We need the lower deck of a small drone. It carries the battery on top and the payload underneath. Datum: plate centre, nose to −y, millimetres.
- Eight 6 mm spacers, tapped M3, stand on it at (±29, ±30) and (±29, ±85).
- Leg tabs, 5 wide and 1.5 thick, drop through at x = ±29.5, y = ±76.75 and ±93.25.
- The battery is 46 to 50 wide. Two straps, 14 wide and 1.2 thick, pass round it and the plate at y = ±17.
- Two M3 rubber stops stand at (±17, −88).
- The payload hangs on four M3 screws at (±29, ±42).
- A camera at (0, −95) looks down through the plate; its barrel is 7 across.

A hard landing brings about 20 g: the payload then pulls with 130 N and the battery presses with 75 N. Outdoors, dry. 2,000 a year.

The part is flat and full of holes, so I rout it from 2 mm G10: light, strong, non-conducting beside a battery, and free of tooling. The outline is 76 x 206 mm, drawn in to 66 mm along the middle. That still leaves 2.4 mm of laminate outside the payload and spacer holes.

The strap slots are 19 x 4 mm, centred at x = ±24.5. They span 22.5 to 26.5 mm from the middle, so a 1.2 mm strap lies straight against both a 46 and a 50 mm pack. Leg slots are 6.1 x 1.7 mm with round ends, as a cutter leaves them, and give the tabs 0.2 mm of play in thickness.

Two 38 x 40 mm windows save weight; 5 mm diagonal webs across each keep the plate from racking. The camera's hole is 8 mm, 0.5 mm clear all round. A 32 x 10 mm slot lies in the tail. The landing needs a test.

The model, in build123d:

```python
"""Lower plate."""

import math
from build123d import *

SIDES = (-1, 1)
QUADRANTS = [(sx, sy) for sy in SIDES for sx in SIDES]
PLATE_T = 2
LEG_T = 1.5
M3_CLEAR = 3.2
TAB_W, TAB_PLAY = 5, 0.2
LOWER_OUTLINE = [(33, 62), (38, 70), (38, 97), (30, 103)]
SPACER_X = 29
SPACER_YS = (30, 85)
LEG_Y, LEG_GAP = 85, 15
LEG_IN = 27
BATTERY = (46, 140, 30)
BATTERY_Y = -14
STRAP_Y = 17
STRAP_W = 14
STRAP_SLOT_X, STRAP_SLOT_W = 24.5, 4  # for packs of 46 to 50 wide
TRUSS_Y, TRUSS = 53, (38, 40)
BUFFER_X = 17
BUFFER_D = 8
PAYLOAD_HOLES = (58, 84)  # four M3 about the centre of mass
DOWN_CAMERA_Y = -95
DOWN_WINDOW_D = 8


def quartered(points):
    """The whole outline from its quarter at +x, +y."""
    half = points + [(-x, y) for x, y in reversed(points)]
    return half + [(-x, -y) for x, y in half]


def tab_slot(thickness):
    """Length and width of the round-ended slot for a tab."""
    return TAB_W + thickness - 0.4, thickness + TAB_PLAY


def truss_window():
    """Four triangles that leave a cross of webs."""
    with BuildSketch() as window:
        Rectangle(*TRUSS)
        for s in SIDES:
            Rectangle(2 * TRUSS[0], 5, rotation=s * math.degrees(math.atan2(TRUSS[1], TRUSS[0])), mode=Mode.SUBTRACT)
        fillet(window.vertices(), 2)
    return window.sketch


SPACERS = [[(sx * SPACER_X, sy * y) for sx, sy in QUADRANTS] for y in SPACER_YS]
BUFFERS = [(s * BUFFER_X, BATTERY_Y - (BATTERY[1] + BUFFER_D) / 2) for s in SIDES]

window = truss_window()
with BuildPart() as plate:
    with BuildSketch() as plan:
        Polygon(*quartered(LOWER_OUTLINE), align=None)
        fillet(plan.vertices(), 3)
        with Locations((0, -TRUSS_Y), (0, TRUSS_Y)):
            add(window, mode=Mode.SUBTRACT)
        with GridLocations(2 * STRAP_SLOT_X, 2 * STRAP_Y, 2, 2):
            SlotOverall(STRAP_W + 5, STRAP_SLOT_W, rotation=90, mode=Mode.SUBTRACT)
        with Locations(*[(sx * (LEG_IN + TAB_W / 2), sy * LEG_Y + s * (LEG_GAP + LEG_T) / 2) for sx, sy in QUADRANTS for s in SIDES]):
            SlotOverall(*tab_slot(LEG_T), mode=Mode.SUBTRACT)
        with Locations(*SPACERS[0], *SPACERS[1], *BUFFERS, *GridLocations(*PAYLOAD_HOLES, 2, 2)):
            Circle(M3_CLEAR / 2, mode=Mode.SUBTRACT)
        with Locations((0, DOWN_CAMERA_Y)):
            Circle(DOWN_WINDOW_D / 2, mode=Mode.SUBTRACT)
        with Locations((0, LEG_Y)):
            SlotOverall(32, 10, mode=Mode.SUBTRACT)
    extrude(amount=PLATE_T)

result = plate.part
```
